A dozer's blade is kept from tipping forward by a short top link. Two of these pieces, one above the other, form the fork on the blade that holds the link's pin.

Datum: the axis of the upright pin, 44.94 mm across.

- The fork is welded to the rear face of an upright plate, 75 mm ahead of the axis and 200 mm wide.
- The link's eye, 100 mm across, sits between the two lugs and swings up to 31° each way, with the blade at full angle and full tilt.
- Full push of 157 kN at the cutting edge, 400 mm below the blade's ball, is held by the link 660 mm above it: 95 kN pulling aft, 48 kN per lug.
- A keeper plate that locks the pin needs two M10 threads, 42 mm ahead of the axis and 22 mm to each side.
- Mud, shocks. Ten a year.

The load is a pull in the plane of the plate, so a flat lug is enough: 25.4 mm S355, its outline plasma cut. The pin has only 0.3 mm of play, so its hole is bored; the keeper's holes are drilled and tapped.

Round the 45.24 mm pin hole the lug has a radius of 62 mm, which leaves 39 mm of metal on every side. The section through the hole is (124 - 45.24) × 25.4 = 2,000 mm², so 48 kN gives 24 MPa. The pin bears on the plate with 48 kN / (45 × 25.4 mm²) = 42 MPa. With the link swung 31° it pulls 48 / cos 31° = 56 kN on each lug, which gives 49 MPa under the pin. The sideways part, 29 kN at 75 mm from the root, bends the lug there with 29 kN × 75 mm / (25.4 × 150² / 6 mm³) = 23 MPa. That leaves room for shocks and a worn hole.

From the round end the sides widen in straight lines to a root of 150 mm. This fits on the 200 mm upright with 25 mm each side for the weld.

Both lugs have the keeper's holes, though only one uses them, so there is one piece to cut and no wrong way to fit it.

CAD program (OpenSCAD, mm):

```openscad
// Link lug.

$fn = 192;

T25 = 25.4;

PIN_HOLE = 45.24;
LUG_R = 62;
KEEPER_BOLTS = [for (x = [42], y = [-22, 22]) [x, y]];
LINK_REACH = 75;

reach = LINK_REACH;
half = 75;
eps = 0.1;

module drill(points, d) {
    for (p = points)
        translate(p)
            cylinder(d = d, h = T25 + 2 * eps, center = true);
}

// The hole for a pin, and the two tapped holes for its keeper.
module pin_hole() {
    drill([[0, 0]], PIN_HOLE);
    drill(KEEPER_BOLTS, 10);
}

difference() {
    linear_extrude(height = T25, center = true)
        hull() {
            polygon([[0, 0], [reach, -half], [reach, half]]);
            circle(r = LUG_R);
        }
    pin_hole();
}
```
